- Two of these cross a cart's frame and carry its electrical cabinet, about 50 kg in all.
- Each spans two upright steel plates of a welded frame, whose inner faces are 434 mm apart.
- On it stand two rubber mounts, 30 mm in diameter, 150 mm either side of the middle. Each has an M8 stud pointing down, secured by a nut that must be reached from below.
- Over kerbs, count on three times the static load: 375 N on each mount.
- The mounts need a flat, level seat.
- Damp, outdoor use.
- 80 a year.

Each mount stands 67 mm from a plate, so a kerb bends the part with 375 × 67 = 25 N m. A flat bar of 40 x 5 mm would see 150 MPa and dip under the mounts. Rolled angle of 40 x 40 x 5 mm has over ten times the section modulus, about 1,900 mm³, and sees 13 MPa. It also gives a flat seat, wider than the 30 mm mount.

It is mild steel, to weld to the frame. The angle is sawn square to 434 mm, so it fits between the plates. They locate it only along its length, so a jig holds it in place and its seat level for welding. Powder coating follows with the whole frame.

Two 9 mm holes lie in the middle of the seat leg, 150 mm either side of centre. That leaves 15 mm from the stud's axis to the other leg, room for an M8 nut and its socket. The other leg points down, out of the mounts' way.

The model, in FreeCAD:

```python
"""Cabinet bearer, drawn upside down: the mounts stand on the face at z = 0, and the other leg points to +Z."""

import FreeCAD as App
import Part
from FreeCAD import Vector

CLEAR = {3: 3.4, 4: 4.5, 5: 5.5, 6: 6.6, 8: 9, 10: 11, 12: 13.5}
LOOP_Y = 220
TAB = (45, 30, 6)
BEARER = (40, 5)
MOUNT_Y = 150


def bore(shape, spots, d, depth):
    """A hole below each spot."""
    for spot in spots:
        shape = shape.cut(Part.makeCylinder(d / 2, depth, spot, Vector(0, 0, -1)))
    return shape


leg, thick = BEARER
half = LOOP_Y - TAB[2] / 2
points = [(0, 0), (leg, 0), (leg, thick), (thick, thick), (thick, leg), (0, leg), (0, 0)]
profile = Part.Face(Part.makePolygon([Vector(x, -half, z) for x, z in points]))
angle = profile.extrude(Vector(0, 2 * half, 0))
angle = bore(angle, [Vector(leg / 2, -MOUNT_Y, thick), Vector(leg / 2, MOUNT_Y, thick)], CLEAR[8], thick)

result = angle
Part.show(result)
```
